This shaft joins the turning bell of a drone motor to its propeller and runs at 21,500 rpm. Taking heights from the motor's mounting face, it turns in two bearings of 6 mm bore at 3.8 to 7.8 and 13.5 to 17.5 mm, and carries the bell's cap, bored 6.00 mm, from 18.7 to 22 mm. A propeller with a 5.05 mm bore and a 7 mm thick hub sits on the cap under an M5 nut 5.5 mm high, which clamps with 1,100 N. At 2.2 mm an M3 screw and washer close the lower end and squeeze an O-ring of 1.5 mm cord to 1.1 mm against a 0.5 mm thrust washer, which slides on the shaft and bears on the lower bearing's inner ring. Thrust is 25 N upward and torque peaks at 0.31 N m. The bell must pull off for service, and 8,000 shafts are used a year.

Two fits on nearly the same diameter do opposite jobs. The journal is 5.995 mm, so it slides in the bearings: the O-ring can preload them and the bell can be withdrawn. The seat for the cap is 6.03 mm, a press of 0.03 mm. Sizes that close call for grinding, so I turn the shaft from 420 stainless, harden it and grind it.

Between the two is a 7.5 mm collar. The cap stops on its upper face, and its lower face rests on the upper bearing's inner ring. The seat ends 0.2 mm below the cap's top, so the propeller is clamped on the cap and never on the shaft.

A 2.5 mm bore runs right through to save mass and is also the tapping size for the M3 thread, 6 mm deep. It leaves about 9.3 mm² in the M5 stud, so the nut's 1,100 N makes 118 MPa. The stud ends 2.5 mm above the nut.

CAD program (build123d, mm):

```python
"""Shaft."""

from build123d import *

TUBE_TOP = 17.5
BEARING_BORE = 6
SHAFT_Z = 2.2
CAP_UNDER = 18.7
SEAT_Z = 22
PRESS = 0.03
LEAD_IN = 0.3
SHAFT_TOP, SHAFT_BORE, STUD_D = 37, 2.5, 5  # stud M5 x 0.8
JOURNAL_D = 5.995  # it slides in its bearings, so the O-ring preloads them and the bell pulls off
COLLAR_D = 7.5
END_THREAD = 6
BASE = (Align.CENTER, Align.CENTER, Align.MIN)


def turned(profile):
    """The solid that an (r, z) profile sweeps about z."""
    with BuildPart() as solid:
        with BuildSketch(Plane.XZ):
            Polygon(*profile, align=None)
        revolve(axis=Axis.Z)
    return solid.part


journal, seat, stud, c = JOURNAL_D / 2, (BEARING_BORE + PRESS) / 2, STUD_D / 2, LEAD_IN
seat_top = SEAT_Z - 0.2
with BuildPart() as shaft:
    add(turned([(SHAFT_BORE / 2, SHAFT_Z), (journal - c, SHAFT_Z), (journal, SHAFT_Z + c), (journal, TUBE_TOP), (COLLAR_D / 2, TUBE_TOP),
                (COLLAR_D / 2, CAP_UNDER), (seat, CAP_UNDER), (seat, seat_top - c), (seat - c, seat_top), (stud, seat_top),
                (stud, SHAFT_TOP - 0.5), (stud - 0.5, SHAFT_TOP), (SHAFT_BORE / 2, SHAFT_TOP)]))
    with Locations((0, 0, SHAFT_Z)):
        Cylinder(3 / 2, END_THREAD, align=BASE, mode=Mode.SUBTRACT)  # M3

result = shaft.part
```
